At each arm's end a drone carries a motor and its speed controller. This part covers them; half the pods fly upside down. 960 a year.

Datum: rotor axis, x outward along the arm, z from the arm's axis toward the motor, mm.

1. It meets a lower tray at z = 0 on the outline (−135, ±56), (−76, ±56), (−42, ±78), (36, ±78), (74, ±45), with a round nose at x = 87.
2. The motor's bell is 140 across and starts at z = 52. The cover must lift off over it.
3. The controller's fins, 32 x 56.5 about (−106.5, 0), rise from z = 58 to 70 and need the propeller's airflow.
4. M4 threaded posts end at z = 67.5, at (−106.5, ±39). The tray takes a 3.5 mm tapping screw at (79.5, 0).
5. A 50 mm tube and a lamp 49 wide, up to z = 59, come through the inner end.
6. The propeller sweeps above z = 95.
7. Sun, washing, pesticide.

Sun and washing suggest ASA, and 960 a year justify an injection mould. Pesticide is an open risk: many concentrates contain aromatic solvents, which can crack ASA under strain, as at the screws. Before the mould is ordered, ASA samples must be screwed down and wetted with the products in use; if they crack, the cover needs another plastic, such as UV-stabilised polypropylene, and a mould cut for its greater shrinkage. The wall is 2.5 mm, or 2 mm round the nose screw's well, and the sides lean in by 1.5° from the joint with the tray so that the part leaves the tool.

The deck lies at z = 48, 4 mm under the spinning bell. Its round opening is 143 mm at the top, 1.5 mm clear of the bell all round, so the motor stays in place when the cover comes off. Over the controller the roof rises to z = 70, level with the fins, which stand in a 34 x 62 mm window.

Two 4.5 mm holes in that roof meet the threaded posts. At the nose a tapered well leads down to a 2.5 mm floor, so a short screw reaches the tray. The opening for tube and lamp starts at the joint and narrows upward from 54 mm, so the tool's halves can form it without a slide.

CAD program (build123d, mm):

```python
"""Pod hood."""

from build123d import *

CLEAR = {3: 3.4, 4: 4.5, 5: 5.5, 6: 6.6, 8: 9}  # clearance holes, ISO 273 medium
POD_PLAN = [(-135, 56), (-76, 56), (-42, 78), (36, 78), (74, 45)]
POD_NOSE, POD_WALL, POD_DRAFT = 87, 2.5, 1.5
POD_DECK = 48
POD_BOX_X = -76
POD_BOX_TOP = 70
HOOD_ACROSS, HOOD_ALONG = [(64, POD_DECK), (84, 28)], [(74, POD_DECK), (94, 28)]
BOX_ACROSS, BOX_ALONG = [(47, POD_BOX_TOP), (47.5, 64), (51, 64), (61, 50)], [(POD_BOX_X - 3, 66), (POD_BOX_X - 7, POD_BOX_TOP), (-128, POD_BOX_TOP), (-142, 56)]
HOOD_MOUTH = 143
HOOD_SCREWS = [(-106.5, -39), (-106.5, 39)]
NOSE_SCREW_X = 79.5
FIN_WINDOW = (34, 62)
ESC_X = -106.5
ESC_TOP = 58
CUT, KEEP = Mode.SUBTRACT, Mode.INTERSECT
STANDING = (Align.CENTER, Align.CENTER, Align.MIN)


def outline(corners, plane=Plane.XY):
    """A sketch through corners (u, v), or (u, v, radius) where one is rounded."""
    with BuildSketch() as sketch:
        points = [c[:2] for c in corners]
        area = sum(a[0] * b[1] - a[1] * b[0] for a, b in zip(points, points[1:] + points[:1]))
        Polygon(*(points if area > 0 else points[::-1]), align=None)
        for u, v, radius in (c for c in corners if len(c) == 3 and c[2]):
            fillet(sketch.vertices().sort_by_distance((u, v, 0))[0], radius)
    return plane * sketch.sketch


def left_and_right(half):
    return half + [(-c[0], *c[1:]) for c in half[::-1]]


def posts(d, places, z0, z1, mode=Mode.ADD):
    with Locations(*[(x, y, min(z0, z1)) for x, y in places]):
        Cylinder(d / 2, abs(z1 - z0), align=STANDING, mode=mode)


def slab(length, width, radius, z0, z1, at=(0, 0), mode=Mode.ADD):
    """An upright prism with rounded corners."""
    with BuildSketch() as sketch:
        RectangleRounded(length, width, radius)
    extrude(Pos(*at, z0) * sketch.sketch, z1 - z0, mode=mode)


def pod_prism(wall, height):
    """The pod's plan, drafted away from the parting at z = 0."""
    with BuildSketch() as plan:
        with BuildLine():
            x, y = POD_PLAN[-1]
            Polyline(*POD_PLAN[::-1], *[(u, -v) for u, v in POD_PLAN])
            ThreePointArc((x, -y), (POD_NOSE, 0), (x, y))
        make_face()
        if wall:
            offset(amount=-wall, kind=Kind.INTERSECTION)
    face = plan.face() if plan.face().normal_at().Z > 0 else -plan.face()
    with BuildPart() as prism:
        extrude(face, abs(height), taper=POD_DRAFT)
        if height < 0:
            mirror(about=Plane.XY, mode=Mode.REPLACE)
    return prism.part


def shell_outline(corners, plane, wall):
    """The outline through corners, or with a wall the one inside it."""
    with BuildSketch() as sketch:
        add(outline(corners))
        if wall:
            offset(amount=-wall, kind=Kind.INTERSECTION)
    return plane * sketch.sketch


def faceted(section, side, wall):
    """What lies within a half section across the pod, and within an outline along it."""
    with BuildPart() as body:
        extrude(shell_outline(left_and_right(section), Plane.YZ, wall), 150, both=True)
        extrude(shell_outline(side, Plane.XZ, wall), 90, both=True, mode=KEEP)
    return body.part


def hood_body(wall=0.0):
    deck = faceted([*HOOD_ACROSS, (HOOD_ACROSS[-1][0], -5)], [(-142, -5), (-142, POD_DECK), *HOOD_ALONG, (HOOD_ALONG[-1][0], -5)], wall)
    box = faceted([*BOX_ACROSS, (BOX_ACROSS[-1][0], -5)], [(POD_BOX_X - 1, -5), *BOX_ALONG, (BOX_ALONG[-1][0], -5)], wall)  # over the speed controller
    prism = pod_prism(wall, POD_BOX_TOP + 2)
    with BuildPart() as body:
        add(deck)
        add(box)
        add(prism, mode=KEEP)
        with Locations((NOSE_SCREW_X, 0, POD_WALL - 1.4 * wall)):  # the well of the nose screw
            Cone(3.7 + 0.8 * wall, 4.4 + 0.8 * wall, POD_DECK + 2, align=STANDING, mode=CUT)
    return body.part


outer, room = hood_body(), hood_body(POD_WALL)
with BuildPart() as hood:
    add(outer)
    add(room, mode=CUT)
    with Locations((0, 0, POD_DECK)):
        Cone(HOOD_MOUTH / 2 + 0.4, HOOD_MOUTH / 2, 16, align=(Align.CENTER, Align.CENTER, Align.MAX), mode=CUT)
    slab(*FIN_WINDOW, 3, ESC_TOP, POD_BOX_TOP, (ESC_X, 0), CUT)
    posts(CLEAR[4], HOOD_SCREWS, ESC_TOP, POD_BOX_TOP, CUT)
    posts(4, [(NOSE_SCREW_X, 0)], 0, POD_WALL, CUT)
    extrude(outline(left_and_right([(27, 0), (25.5, 61, 3)]), Plane.YZ.offset(-140)), 14, mode=CUT)  # for the tube and the lamp

result = hood.part
```
